Two of these (100,000 a year) meet at a mid-plane to house a current transformer and insulate it from an 85 °C, 690 V conductor: a flat bar of 40 x 10 or 30 x 20 mm, or a 28 mm cable with 2.3 mm of clamp above it. Measured from the base centre and mid-plane, they hold a ring 45.4 inside, 58.6 outside and 35.6 long, 33 up; terminals 10 x 4 x 34.4, 21.9 each side, tops at 63.5, under pressure plates 12.1 wide that rise with their screws and must not turn; cover pins of 2.8 mm, 12.6 each side at 75.3, ending 17.2 out; the covers themselves, 29.6 along the passage, 10.1 to 31 each side and 62 to 78.2 up, with barbs 5 wide, tops at 64.8; and foot strips 9.8 wide and up to 3 high, 22 each side and 1.1 up. On each face a clamp pushes up with 300 N through a 6 mm wide T-headed tongue under the passage roof, hooks on there 3.5 short of the mid-plane, and its 9 x 1.3 key enters 4.5 deep at height 70; wires to 4 mm² enter above the ring, a 12 mm finger must not, and width is limited to 70 mm.

At 100,000 a year, one injection mould should make both halves. The seam has a lip on the right and a rebate on the left, so two alike nest and weld ultrasonically. PC V0 welds well and stays stiff at 85 °C.

All pulls along the passage; deep walls have 0.7° of draft. Outer walls are 1.2 mm, the passage's tube 1.1 at the seam, and the faces 2.5 because they take the clamps' 300 N. The passage is narrowest at the faces, which keeps that load off the weld.

Its main steps are 40.5 x 11 and 31 x 21, with a 31 mm circle for cable and clamp (30.3 needed). A T-slot in the roof, 6.2 wide, takes the tongue's head. Pins turn in 3.0 mm blind holes, and terminals sit in 10.3 x 4.3 pockets, both closed by the second half. Wire slots of 14 x 5.5 mm stop the finger. Foot slots are 10 x 3 mm.

The model, in build123d:

```python
"""Case half. X across, Y up from the base, Z from the seam to the face."""

from math import radians, tan
from build123d import *

DRAFT = 0.7  # on the deep walls of all mouldings
SLOPE = tan(radians(DRAFT))
PLAY, LEAD_IN = 0.1, 0.5  # a side, between moulded pieces; chamfer where they find each other
WIDTH, HEIGHT, CORNER_R, EDGE_R = 62, 78, 1, 0.7
DEPTH = 42
WALL, FACE_WALL, THIN_WALL, ROOT_R = 1.2, 2.5, 1.1, 0.4  # the faces carry the clamps' force
STEP_W, STEP_H = 0.6, 0.8  # stepped joint for the ultrasonic weld
RIDGE_W, RIDGE_H, RIDGE_DRAFT = 0.4, 0.3, 30  # its energy director
FACE = DEPTH / 2
FLOOR = FACE - FACE_WALL
WINDOW_Z, CABLE_D, WINDOW_R = 33, 31, 0.5
WINDOW_STEPS = [(40.5, 11), (31, 21), (16, 31)]
ROOF_Z = WINDOW_Z + WINDOW_STEPS[-1][1] / 2
FLARE = FACE * SLOPE  # it widens toward the seam, so that bar and clamps bear on the stiff faces and not on the weld
CHANNEL_W, CHANNEL_H, RAIL_W, RAIL_T, RAIL_END = 6.2, 2.7, 1.4, 1.4, 3.5  # T-slot in the window's roof for the clamps
SLOT_X, SLOT_Z, SLOT_W, SLOT_H, SLOT_R, SLOT_CHAMFER = 19.5, 70, 14, 5.5, 1.2, 1  # wire entries
BLOCK_X = 7.8  # half the block between the covers
SQUARE_W, SQUARE_H, SQUARE_Z = 2.5, 2.9, 74.3
NOTCH_Z, NOTCH_IN, NOTCH_MOUTH, NOTCH_R = 66, 3, 2.9, 1
OCTAGON, GROOVE_W, FIELD_D = 47, 1.5, 5
RELIEF, RELIEF_DRAFT = 0.45, 20  # depth and flanks of the grooves and round fields
FIELDS = [(-SLOT_X, 62.8), (SLOT_X, 62.8), (20, 12.8), (0, 4.8)]
FOOT_X, FOOT_W, FOOT_H = 22, 10, 3  # base slots
FOOT_Z = 1.1
GAP_X, GAP_W = 19, 2.3  # their openings below
LAND = 2.8  # their straight length at each face
BAY = 15  # half the width of the covers' bays; all inner bosses end here
BLIND = FACE - BAY - WALL  # depth of the side notches and the key's pocket
WELL_Z, WELL_WALL = 54, 1  # floor and walls of the terminal wells
CRADLE_X, CRADLE_H = 6, 4  # two ribs on which the wound ring lies
SILL_Z, KEEPER_X, KEEPER_T, KEEPER_TOP = 61.8, 29.2, 1, 67.5  # seat of a cover, and the wall behind its skirt
CATCH_Z, CATCH_H = 64.9, 2.4  # top and height of the opening in that wall for the latch
FENCE_X, FENCE_LOW, FENCE_TOP = 15.6, 59.5, 67  # a rib; between it and that wall the raised pressure plates cannot turn
LEAD_Z = 64
LEAD_HOLE = 3
TERMINAL_X, TERMINAL_TOP, TERMINAL_W, TERMINAL_T, TERMINAL_R = 21.9, 63.5, 10, 4, 0.8
SEAT, LEDGE = FLOOR - 1, 1.5  # floor of the terminals' pockets and the hinge holes; wall under and beside a terminal
TERMINAL_Z = TERMINAL_TOP - TERMINAL_T / 2
HINGE_X, HINGE_Z, HINGE_HOLE, HINGE_BOSS = 12.6, 75.3, 3, 5
BARB_W = 5
WING_T = 1.5
WING_Z = 70
KEY_W = 9
LOW = (Align.CENTER, Align.MIN)
CORNER = (Align.MIN, Align.MIN)


def drafted(sketch, start, end, angle=DRAFT):
    """The sketch extruded from one height to another, narrowing by the angle (widening if it is negative)."""
    base, prisms = Plane.XY.offset(start), []
    for face in sketch.faces():
        with BuildPart() as prism:
            extrude(base * face, end - start, dir=(0, 0, 1))
            draft([f for f in prism.faces() if abs(f.normal_at().Z) < 0.5], base, angle if end > start else -angle)
        prisms.append(prism.part)
    return Part() + prisms


def outline():
    with BuildSketch() as sketch:
        RectangleRounded(WIDTH, HEIGHT, CORNER_R, align=LOW)
    return sketch.sketch


def window(rails=True):
    """With the channel in its roof, which two rails narrow to a T-slot."""
    with BuildSketch() as sketch:
        with Locations((0, WINDOW_Z)):
            for w, h in WINDOW_STEPS:
                RectangleRounded(w, h, WINDOW_R)
            Circle(CABLE_D / 2)
        with Locations((0, ROOF_Z)):
            Rectangle(CHANNEL_W, 2 * CHANNEL_H)
        if rails:
            with Locations((0, ROOF_Z)), GridLocations(CHANNEL_W - RAIL_W, 0, 2, 1):
                Rectangle(RAIL_W, RAIL_T, align=LOW, mode=Mode.SUBTRACT)
    return sketch.sketch


def tube(wall):
    """The window at the seam, with so much wall round it."""
    return offset(window(rails=False), FLARE + wall, kind=Kind.INTERSECTION, mode=Mode.PRIVATE)


def base_slots():
    """For the feet: a straight land at the mouth, and behind it they widen toward the seam."""
    with BuildSketch() as sketch:
        with Locations((FOOT_X, FOOT_Z)):
            Rectangle(FOOT_W, FOOT_H, align=LOW)
        Polygon((GAP_X, -FOOT_Z), (GAP_X + GAP_W - FOOT_Z, -FOOT_Z), (GAP_X + GAP_W + FOOT_Z, FOOT_Z), (GAP_X, FOOT_Z), align=None)
        mirror(about=Plane.YZ)
    return drafted(sketch.sketch, FACE - LAND, 0, -DRAFT) + extrude(Pos(0, 0, FACE) * sketch.sketch, LAND, dir=(0, 0, -1))


def squares():
    """The openings in line with the gaps in which the covers swing."""
    with BuildSketch() as sketch:
        with Locations((BLOCK_X, SQUARE_Z)):
            Rectangle(SQUARE_W, SQUARE_H, align=CORNER)
        mirror(about=Plane.YZ)
    return sketch.sketch


def pockets():
    """The blind recesses of the face: two side notches and the pocket for the clamp's key."""
    with BuildSketch() as sketch:
        with Locations((WIDTH / 2 - NOTCH_IN, NOTCH_Z)):
            Trapezoid(NOTCH_MOUTH, NOTCH_IN, 80, rotation=90, align=(Align.CENTER, Align.MAX))
        fillet(sketch.vertices().group_by(Axis.X)[0], NOTCH_R)
        mirror(about=Plane.YZ)
        with Locations((0, WING_Z)):
            Rectangle(KEY_W + 4 * PLAY, WING_T)
    return sketch.sketch


def rooms():
    """The coil's room and the two terminal wells."""
    with BuildSketch() as well:
        with Locations((BLOCK_X, WELL_Z)):
            Rectangle(WIDTH / 2 - WALL - BLOCK_X, HEIGHT - WALL - WELL_Z, align=CORNER)
        with Locations((0, WINDOW_Z)):
            Circle(WIDTH / 2 - WALL + WELL_WALL, mode=Mode.SUBTRACT)
    with BuildSketch() as sketch:
        with Locations((0, WALL)):
            Rectangle(WIDTH / 2 - WALL, HEIGHT - 2 * WALL, align=CORNER)
        offset(well.sketch, WELL_WALL, kind=Kind.INTERSECTION, mode=Mode.SUBTRACT)
        add(well.sketch)
        with Locations((KEEPER_X - KEEPER_T, SILL_Z - WALL)):
            Rectangle(3 * WALL, KEEPER_TOP - SILL_Z + WALL, align=CORNER, mode=Mode.SUBTRACT)
        with Locations((FOOT_X, FOOT_Z + FOOT_H / 2)):
            RectangleRounded(FOOT_W + 2 * WALL, FOOT_H + 2 * WALL, WALL / 2, mode=Mode.SUBTRACT)
        with Locations((CRADLE_X, 0)):
            Rectangle(WALL, CRADLE_H, align=LOW, mode=Mode.SUBTRACT)
        mirror(about=Plane.YZ)
        add(tube(THIN_WALL), mode=Mode.SUBTRACT)
    return sketch.sketch


def bays():
    """The openings for the covers, each over the keeper wall and down its outside."""
    with BuildSketch() as sketch:
        Polygon((BLOCK_X, HEIGHT + 1), (BLOCK_X, KEEPER_TOP), (KEEPER_X, KEEPER_TOP), (KEEPER_X, SILL_Z),
                (WIDTH / 2 + 1, SILL_Z), (WIDTH / 2 + 1, HEIGHT + 1), align=None)
        mirror(about=Plane.YZ)
    return sketch.sketch


def seam(inset):
    """The right half of the seam, kept so far from every outside face."""
    with BuildSketch() as sketch:
        with Locations((0, inset)):
            Rectangle(WIDTH / 2 - inset, HEIGHT - 2 * inset, align=CORNER)
        add(tube(inset), mode=Mode.SUBTRACT)
        with Locations((FOOT_X, 0)):
            Rectangle(FOOT_W + 2 * (inset + PLAY), FOOT_Z + FOOT_H + inset + PLAY, align=LOW, mode=Mode.SUBTRACT)
    return sketch.sketch


def ridges(lip):
    """The energy directors on the lip of the outer wall and of the window's tube, as moulded; the weld melts them away."""
    near = STEP_W + PLAY / 2
    with BuildSketch() as bands:
        add(offset(outline(), -near, mode=Mode.PRIVATE) - offset(outline(), -near - RIDGE_W, mode=Mode.PRIVATE))
        add(tube(near + RIDGE_W) - tube(near))
    with BuildPart() as ridge:
        add(drafted(bands.sketch, -STEP_H, -STEP_H - RIDGE_H, RIDGE_DRAFT))
        extrude(bands.sketch - lip, 2 * STEP_H, dir=(0, 0, -1), mode=Mode.SUBTRACT)
    return ridge.part


with BuildPart() as half:
    add(drafted(outline(), 0, FACE))
    fillet(half.edges().group_by(Axis.Z)[-1], EDGE_R)
    add(drafted(rooms(), 0, FLOOR), mode=Mode.SUBTRACT)
    floors = half.faces().filter_by(Plane.XY).group_by(Axis.Z)[-2]
    fillet(floors.sort_by(SortBy.AREA)[-1].edges(), ROOT_R)

    # Bosses on the floor: hinges, terminal pockets, and behind the blind recesses
    with BuildSketch(mode=Mode.PRIVATE) as bosses:
        with Locations((HINGE_X, HINGE_Z)):
            Circle(HINGE_BOSS / 2)
            Rectangle(HINGE_BOSS, HEIGHT - HINGE_Z, align=LOW)
        with Locations((TERMINAL_X, TERMINAL_Z + (WALL - LEDGE) / 2)):
            RectangleRounded(TERMINAL_W + 2 * LEDGE, TERMINAL_T + WALL + LEDGE, ROOT_R * 2)
        mirror(about=Plane.YZ)
        offset(pockets(), THIN_WALL, mode=Mode.ADD)
        with Locations((0, WING_Z)):
            Rectangle(2 * BLOCK_X - WELL_WALL, WING_T + 2 * THIN_WALL)
        offset(outline(), -STEP_W, mode=Mode.INTERSECT)
    add(drafted(bosses.sketch, BAY, FLOOR, -DRAFT))
    add(drafted(bays(), 0, BAY), mode=Mode.SUBTRACT)
    with BuildSketch(mode=Mode.PRIVATE) as fences:  # the leads pass between those of the two halves
        with Locations((FENCE_X, FENCE_LOW)):
            Rectangle(WELL_WALL, FENCE_TOP - FENCE_LOW, align=(Align.MAX, Align.MIN))
        mirror(about=Plane.YZ)
    add(drafted(fences.sketch, LEAD_HOLE / 2, FLOOR, -DRAFT))
    with BuildSketch(mode=Mode.PRIVATE) as seats:
        with Locations((HINGE_X, HINGE_Z)):
            Circle(HINGE_HOLE / 2)
        with Locations((TERMINAL_X, TERMINAL_Z)):
            RectangleRounded(TERMINAL_W + 3 * PLAY, TERMINAL_T + 3 * PLAY, TERMINAL_R + 2 * PLAY)
        mirror(about=Plane.YZ)
    add(drafted(seats.sketch, BAY, SEAT), mode=Mode.SUBTRACT)
    chamfer(half.edges(Select.LAST).group_by(Axis.Z)[0], LEAD_IN)

    # Openings
    add(drafted(window(), FACE, 0, -DRAFT), mode=Mode.SUBTRACT)
    add(drafted(tube(0), 0, RAIL_END), mode=Mode.SUBTRACT)  # the hook on the clamp's tongue catches the rails' ends
    add(drafted(squares(), 0, FACE), mode=Mode.SUBTRACT)
    add(drafted(pockets(), FACE, FACE - BLIND), mode=Mode.SUBTRACT)
    add(base_slots(), mode=Mode.SUBTRACT)
    with BuildSketch(Plane.XY.offset(FLOOR)):
        with Locations((-SLOT_X, SLOT_Z), (SLOT_X, SLOT_Z)):
            RectangleRounded(SLOT_W, SLOT_H, SLOT_R)
    extrude(amount=FACE_WALL, mode=Mode.SUBTRACT)
    chamfer(half.edges(Select.LAST).group_by(Axis.Z)[-1], SLOT_CHAMFER)
    with BuildSketch(Plane.YZ):  # for the leads
        with Locations((LEAD_Z, 0)):
            Circle(LEAD_HOLE / 2)
    extrude(amount=BLOCK_X + WALL / 2, both=True, mode=Mode.SUBTRACT)
    with Locations((0, CATCH_Z - CATCH_H / 2)), GridLocations(2 * KEEPER_X - KEEPER_T, 0, 2, 1):  # for the latches' barbs
        Box(2 * KEEPER_T, CATCH_H, BARB_W + 2 * LEAD_IN, mode=Mode.SUBTRACT)

    # Grooves and round fields of the face
    with BuildSketch(mode=Mode.PRIVATE) as relief:
        with Locations((0, WINDOW_Z)):
            RegularPolygon(OCTAGON / 2 + GROOVE_W, 8, major_radius=False, rotation=22.5)
            RegularPolygon(OCTAGON / 2, 8, major_radius=False, rotation=22.5, mode=Mode.SUBTRACT)
            with GridLocations(0, OCTAGON + GROOVE_W, 1, 2):
                Rectangle(WIDTH + 2, GROOVE_W)
        with Locations(*FIELDS):
            Circle(FIELD_D / 2)
    add(drafted(relief.sketch, FACE, FACE - RELIEF, RELIEF_DRAFT), mode=Mode.SUBTRACT)

    # Weld joint: a lip with its ridge on the right and a rebate on the left, so that two like halves nest
    with BuildSketch(mode=Mode.PRIVATE) as lip:
        add(half.faces().filter_by(Plane.XY).group_by(Axis.Z)[0])
        add(seam(STEP_W), mode=Mode.INTERSECT)
    extrude(lip.sketch, STEP_H, dir=(0, 0, -1))
    extrude(seam(STEP_W - PLAY).mirror(Plane.YZ), STEP_H, dir=(0, 0, 1), mode=Mode.SUBTRACT)
    add(ridges(lip.sketch))

result = half.part
```
